- One leaf of a pair of service doors at the back of a drinks kiosk. It stays bolted while the other leaf is opened, and it lets out the heat of the machines behind it.
- Datum: lower corner of the opening at this leaf's hinge post, on the outer plane. The opening is 1,220 mm wide and 1,034 mm high.
- Two 80 mm hinges, to be welded on: 10 mm knuckles, pins 6 mm from the post and 5 mm behind the outer plane, centred 123 and 911 mm up.
- The other leaf stops 1.5 mm short of the opening's middle. Its edge return is 17.5 mm deep and needs a stop to shut against. Its lock's cam turns in behind that stop, 20 mm behind the outer plane.
- An 8 mm bolt shoots down into the frame, 578.5 mm from the post and 10 mm behind the outer plane. Its guide is to be welded to the leaf, and so is the eye of a wire-rope stay, under the top edge 150 mm from the post.
- An ice maker's 200 mm wide condenser outlet is centred 304 mm from the post, 442 to 604 mm up. A coffee machine stands beside it, towards the middle.
- At least 300 cm² of free air, and no way in for fingers.
- 200 a year.

I fold the leaf as a shallow pan from 2 mm DC01: 605.5 x 1,028 mm, with 20 mm edges that stiffen it and leave 3 mm gaps to the frame. On the meeting side the edge turns outward again as an 18 mm lip. It lies 18 mm deep, so the other leaf's 17.5 mm return shuts against it with 0.5 mm to spare.

Two notches, 82 mm long, clear the hinge knuckles. The top and bottom edges each have a 9 mm hole in line with the bolt.

For air I cut plain slots with the laser, since pressed louvres would need a tool. There are 28, each 200 x 7 mm, in two columns at a 12 mm pitch, behind the ice maker and towards the coffee machine. They give about 389 cm², and 7 mm keeps fingers out. The leaf is powder-coated after its hinges, bolt guide and stay eye are welded on.

The part in build123d (millimetres):

```python
"""Louvred door. The bolted upper leaf at the back, behind the machines.

Drawn about the leaf's middle, on its outer face: x runs from the hinges to the meeting edge, y up, z into the kiosk.
The brief's datum lies at x = -305.75, y = -517, z = 0.
"""

from functools import cache
from build123d import *

UP = (0, 0, 1)
RIGHT = (1, 0, 0)
BACK = (0, 1, 0)
CUT = Mode.SUBTRACT


def grid(xs, ys):
    return [(x, y) for x in xs for y in ys]


def both(v, middle=0):
    return (middle - v, middle + v)


def seats(way, level, points):
    """Places that look along way, from that level on its axis; the points give the other two coordinates."""
    axis = [abs(v) for v in way].index(1)
    return [Plane((*p[:axis], level, *p[axis:]), z_dir=way).location for p in map(tuple, points)]


def seen_from(place, outer):
    return [place.inverse() * q for q in outer]


STUD_D = 5
WIDTH = 1800
DEPTH = 1300
DECK = 1000
SHEET = 2
TUBE = 40
LIP = 20
FRAME_Z = 130
FLOOR = FRAME_Z + TUBE
SPAN_Y = DEPTH - 2 * TUBE
WALLS = {"left": (Location(), -1), "right": (Location(), 1),  # those with doors; the back is a right wall turned round
         "back": (Pos(0, (DEPTH - WIDTH) / 2) * Rot(0, 0, 90), 1)}
LOUVRE = (200, 168)
LOUVRE_X = (-345, -135)
LOUVRE_Z = 1530
BAND_Z = 2032
DOOR_GAP, DOORS = 3, {"upper": (DECK + 1, BAND_Z - 3), "lower": (FLOOR + 3, DECK - SHEET - TUBE - 3)}
DOOR_W = (SPAN_Y - 3 * DOOR_GAP) / 2
HINGE_R = 5
HINGE_L = 80
HINGE_OFF = 6
HINGE_INSET = 120
LOCK_X = DOOR_W / 2 - 28
LOCK_D = 19
LOCK_FLATS = 16
BOLT_X = DOOR_W / 2 - 30
BOLT_D = 8
DOOR_EARTH = Pos(70 - DOOR_W / 2, 0, SHEET) * Rot(0, 0, 90)


def block(x, y, z, mode=Mode.ADD):
    with Locations((sum(x) / 2, sum(y) / 2, sum(z) / 2)):
        Box(abs(x[1] - x[0]), abs(y[1] - y[0]), abs(z[1] - z[0]), mode=mode)


def prism(way, corners, span, mode=Mode.ADD):
    """An outline of (u, v) or (u, v, radius), drawn out along RIGHT (y, z), BACK (x, z) or UP (x, y)."""
    plane = {RIGHT: Plane.YZ.offset(span[0]), BACK: Plane.XZ.offset(-span[0]), UP: Plane.XY.offset(span[0])}[way]
    with BuildSketch(plane) as outline:
        Polygon(*[c[:2] for c in corners], align=None)
        for c in corners:
            if len(c) > 2:
                fillet(outline.vertices().sort_by_distance(c[:2])[0], c[2])
    extrude(outline.sketch, span[1] - span[0], dir=way, mode=mode)


def holes(places, d, depth, above=0):
    with Locations(*[p * Pos(0, 0, (above - depth) / 2) for p in places]):
        Cylinder(d / 2, depth + above, mode=CUT)


def fold(way, points, span, t=SHEET, radii=None):
    """Sheet that lies to the left of the points and is bent at each inner one."""
    line = [Vector(p) for p in points]
    runs = [(b - a).normalized() for a, b in zip(line, line[1:])]
    lefts = [Vector(-run.Y, run.X) for run in runs]
    back = [p + (a + b) * (t / (1 + a.dot(b))) for p, a, b in zip(line, lefts[:1] + lefts, lefts + lefts[-1:])]
    near, far = [(p.X, p.Y) for p in line], [(p.X, p.Y) for p in back]
    for k, r in enumerate(radii or [t] * (len(line) - 2), 1):
        turns_left = runs[k - 1].cross(runs[k]).Z > 0
        near[k], far[k] = (*near[k], r + t * turns_left), (*far[k], r + t * (not turns_left))
    prism(way, near + far[::-1], span)


def door_place(level, wall, end):
    """A door's middle: x runs from its hinges to the meeting edge, z into the kiosk."""
    place, side = WALLS[wall]
    return place * Plane((side * WIDTH / 2, end * (DOOR_W + DOOR_GAP) / 2, sum(DOORS[level]) / 2), x_dir=(0, -end, 0), z_dir=(-side, 0, 0)).location


def door_hinges(level):
    return [Pos(HINGE_OFF - DOOR_GAP - DOOR_W / 2, y, HINGE_R) for y in both((DOORS[level][1] - DOORS[level][0]) / 2 - HINGE_INSET)]


def door_bolt(level, edge):
    """Where a bolt leaves the door's edge at -y (-1) or +y (1)."""
    return Plane((BOLT_X, edge * (DOORS[level][1] - DOORS[level][0]) / 2, LIP / 2), x_dir=(edge, 0, 0), z_dir=(0, edge, 0)).location


@cache
def make_door(level, locking):
    """The bolted leaf is held to the frame; the locking one shuts on its lip, and locks behind it."""
    h, w, relief = DOORS[level][1] - DOORS[level][0], DOOR_W, 2 * SHEET + 0.5
    edge = [(w / 2, LIP - SHEET - 0.5)] if locking else [(w / 2, LIP - SHEET), (w / 2 + 18, LIP - SHEET)]
    with BuildPart() as door:
        fold(BACK, [(-w / 2, LIP), (-w / 2, 0), (w / 2, 0), *edge], both(h / 2 - relief))
        fold(RIGHT, [(-h / 2, LIP), (-h / 2, 0), (h / 2, 0), (h / 2, LIP)], both(w / 2 - relief))
        for hinge in door_hinges(level):
            block((-w / 2, hinge.position.X + HINGE_R + 1.5), both(HINGE_L / 2 + 1, hinge.position.Y), (0, LIP), CUT)
        if locking:
            with BuildSketch() as cut_out:
                with Locations((LOCK_X, 0)):
                    Circle((LOCK_D + 0.3) / 2)
                    Rectangle(2 * LOCK_D, LOCK_FLATS + 0.3, mode=Mode.INTERSECT)
            extrude(cut_out.sketch, SHEET, mode=CUT)
        else:
            holes([door_bolt(level, edge) for edge in (-1, 1)], BOLT_D + 1, SHEET)
        if level == "lower":
            holes([DOOR_EARTH], STUD_D, SHEET)
    return door.part


middles = seen_from(door_place("upper", "back", 1), seats(BACK, DEPTH / 2, grid(LOUVRE_X, (LOUVRE_Z,))))
with BuildPart() as door:
    add(make_door("upper", False))
    with BuildSketch():
        with Locations(*[(p.position.X, p.position.Y) for p in middles]), GridLocations(0, 12, 1, LOUVRE[1] // 12):
            SlotOverall(LOUVRE[0], 7)
    extrude(amount=SHEET, mode=CUT)

result = door.part
```
